A mower's deck hangs on four cranks. This one, left and right at the front, is also turned by an electric actuator and so raises the deck. Positions are from its pivot on the frame, with the deck near its top.

- Deck's bolt: 150 mm behind, 52 mm below.
- Actuator and tie rod, on one 8 mm pin: 22 mm ahead, 90 mm above.
- A 28 mm steel tube that makes left and right turn together: 50 mm ahead, 121 mm above.
- Frame pivot and deck bolt carry fixed bronze bushes, 17.9 mm outside, with 9.6 mm between their shoulders.
- It swings 4 degrees up and 40 down from here.
- The actuator pushes with 1,500 N. The deck weighs 83 kg; allow double for jolts, shared by four cranks.
- Mud and washing water; no one will grease it.
- 600 a year.

All four points lie in one plane, so a flat plate does the job: 8 mm S235, laser-cut. That leaves 1.6 mm of end play between the bushes' shoulders, enough for powder coat and some dirt.

The outline wraps an eye round each hole and joins them. The radius is 24 mm at the pivot, where the moments meet, 17 mm at the deck's bolt, 15 mm at the pin and 22 mm round the tube. The rear arm is cranked downward through an elbow.

With the full 1,500 N at 93 mm, the pivot sees 139 N m. The section there is 8 x 48 mm less the 18 mm hole, 2,900 mm³, so 48 MPa. If the whole push goes on to the deck's bolt, the elbow, 34 mm deep, sees most with the deck right down. The push then acts at 88 mm, and the bolt lies only 81 mm behind the pivot and 67 mm behind the elbow: 1,630 N, 109 N m and about 71 MPa, still far below the 235 MPa at which S235 yields. The deck's 407 N at 150 mm gives less than half of that.

The two bush holes are reamed to 18 mm and kept free of paint, because steel turns on bronze there without grease. The pin's hole is 8.3 mm. The tube goes through a 28.3 mm hole and is welded, which ties both cranks together.

The model, in build123d:

```python
"""Front crank."""

from math import acos, atan2, cos, degrees, dist, radians, sin
from build123d import *

LEVER = 8
PIN_HOLE = 8.3  # for the actuators' M8 pins
DECK_ARM, ELBOW, ROD_ARM, TUBE_ARM = (150, -52), (60, -50), (-22, 90), (-50, 121)
BUSH_D = 18
LIFT_TUBE = 28


def polar(r, angle, centre=(0, 0)):
    return (centre[0] + r * cos(radians(angle)), centre[1] + r * sin(radians(angle)))


def heading(a, b):
    return degrees(atan2(b[1] - a[1], b[0] - a[0]))


def lever(*eyes):
    """A sketch that wraps each eye (centre, radius) and the next one."""
    with BuildSketch() as sketch:
        for (a, ra), (b, rb) in zip(eyes, eyes[1:]):
            way, spread = heading(a, b), degrees(acos((ra - rb) / dist(a, b)))
            with BuildLine():
                ThreePointArc(polar(ra, way + spread, a), polar(ra, way + 180, a), polar(ra, way - spread, a))
                Line(polar(ra, way - spread, a), polar(rb, way - spread, b))
                ThreePointArc(polar(rb, way - spread, b), polar(rb, way, b), polar(rb, way + spread, b))
                Line(polar(rb, way + spread, b), polar(ra, way + spread, a))
            make_face()
    return sketch.sketch


def plate(shape, t, *holes):
    """Flat plate about its middle plane, with holes (diameter, places)."""
    with BuildPart() as part:
        with BuildSketch():
            add(shape)
            for d, places in holes:
                with Locations(*places):
                    Circle(d / 2, mode=Mode.SUBTRACT)
        extrude(amount=t / 2, both=True)
    return part.part


def crank(*top):
    return lever((DECK_ARM, 17), (ELBOW, 17), ((0, 0), 24), (ROD_ARM, 15), *top)


result = plate(crank((TUBE_ARM, 22)), LEVER, (BUSH_D, [(0, 0), DECK_ARM]), (PIN_HOLE, [ROD_ARM]), (LIFT_TUBE + 0.3, [TUBE_ARM]))
```
